On each side of a table frame, one member near the floor ties the front leg to the rear leg and stops them spreading or racking when the table is pushed fore and aft. Design that member.

The legs are 50.8 mm square steel tubes with a 3.18 mm wall and 4 mm corner radii. Their facing sides are 593.2 mm apart. The member's axis runs level, 150 mm above the floor, centred on both legs. It is joined to them permanently.

People who carry the frame may lift it by these two members. At 65 kg that is 65 · 9.81/2 = 320 N in the middle of each. The room is indoor laboratory space, and surfaces are wiped with diluted alcohol. Quantity: 600 a year, two per frame.

I use the legs' own stock, 50.8 mm square S235 tube with a 3.18 mm wall, sawn square to 593.2 mm and welded at both ends. With equal widths, the brace's side walls meet the side walls of the legs. A much narrower tube would push on the middle of a leg's face and bend it in.

Lifting by the brace is a light load for this section. Taken as simply supported, it sees 320 · 593/4 = 47 N·m, and at the vent hole the section modulus is about 8,300 mm³, so the stress is about 6 MPa.

Once both ends are welded, the tube is closed. Air heated inside would blow through the last bead, so a 4 mm vent is drilled through one wall at mid-length. It faces the floor, where wiping liquid can't run in.

Sawing and one jig-drilled hole suit 600 a year. The brace is powder coated together with the legs after welding.

The model, in CadQuery:

```python
"""Side brace, along x from one leg's face. The origin is on its axis, 150 mm above the floor; z points up."""

import cadquery as cq

DEPTH = 724
LEG, LEG_R, LEG_Y = 50.8, 4, 40
LEG_WALL, VENT_D = 3.18, 4
SIDE_BRACE_L = DEPTH - 2 * LEG_Y - LEG


def rounded_bar(w, h, r, length):
    return cq.Workplane("YZ").rect(w, h).extrude(length).edges("|X").fillet(r)


def tube_section(w, h, wall, r, length):
    bore = rounded_bar(w - 2 * wall, h - 2 * wall, r - wall, length)
    return rounded_bar(w, h, r, length).cut(bore)


length = SIDE_BRACE_L

tube = tube_section(LEG, LEG, LEG_WALL, LEG_R, length)

# vent for welding
vent = (
    cq.Workplane("XY", origin=(length / 2, 0, -LEG / 2))
    .circle(VENT_D / 2)
    .extrude(LEG / 2)
)

result = tube.cut(vent)
```
